- Cross member of a vehicle's welded aluminium cargo box. Four lie under the floor and six under the roof, and one part number should serve both.
- The side beams' inner faces are 756 mm apart.
- Floor: the side beams are 50 mm high, and the member's top and bottom must lie level with theirs. A 3 mm floor sheet is bonded on top.
- Roof: the member may hang no more than 35 mm below the roof sheet, which is bonded to it.
- Heaviest floor load on one member: 67 kg of parcels spread along it, three times that in a pothole.
- Under the roof it is dry, with some condensation. Under the floor the members are open to road spray from below.
- 2,000 a year.

A rectangular tube can do both jobs if it is turned on its side. Upright, its 50 mm matches the side beams under the floor. Lying flat, it hangs only 30 mm below the roof and offers the adhesive a 50 mm wide face.

Under the floor, 67 kg x 9.81 x 3 is about 2 kN. Spread over 756 mm that bends the middle with 2,000 x 0.756 / 8 = 189 N m. A 50 x 30 tube with a 2 mm wall has 4,060 mm³ upright, so the stress is 47 MPa. This leaves a good margin for 6063-T6. The softened zones at the welds lie at the ends. If the side beams held these rigidly, they would carry 2,000 x 0.756 / 12 = 126 N m, or 31 MPa, about half of the 65 MPa or so at which the softened metal yields. Bare 6063 also stands the spray under the floor.

The piece is sawn square to 756 mm from stock extrusion and has no holes, so it can't be fitted the wrong way round.

CAD program (build123d, mm):

```python
"""Cross tube."""

from build123d import *

BOX_U = 410
SHEET = 2
BEAM_H = 50
BEAM_W = 30
BEAM_WALL = 2
FRAME_U = BOX_U - SHEET - BEAM_W  # inner face of the box frame
SIDE = Plane.XZ
ADD = Mode.ADD
CUT = Mode.SUBTRACT


def pair(size, about=0):
    return about - size, about + size


def outline(*corners):
    """A polygon; a corner (x, y, r) is rounded."""
    with BuildSketch() as sketch:
        with BuildLine():
            Polyline([c[:2] for c in corners], close=True)
        make_face()
        for x, y, r in (c for c in corners if len(c) > 2):
            fillet(sketch.vertices().sort_by_distance((x, y, 0))[0], r)
    return sketch.sketch


def oblong(x0, x1, y0, y1, r=0):
    return outline(*[(x, y, r) if r else (x, y) for x, y in ((x0, y0), (x1, y0), (x1, y1), (x0, y1))])


def slab(sketch, plane, start, end, mode=ADD):
    extrude(plane.offset(start) * sketch, amount=end - start, dir=plane.z_dir, mode=mode)


def tube(w, h, wall, r, plane, start, end):
    slab(oblong(*pair(w / 2), *pair(h / 2), r), plane, start, end)
    slab(oblong(*pair(w / 2 - wall), *pair(h / 2 - wall), max(r - wall, 0)), plane, start, end, CUT)


def box_tube(w, h, plane, start, end):
    tube(w, h, BEAM_WALL, 0, plane, start, end)


with BuildPart() as p:
    box_tube(BEAM_W, BEAM_H, SIDE, *pair(FRAME_U))

result = p.part
```
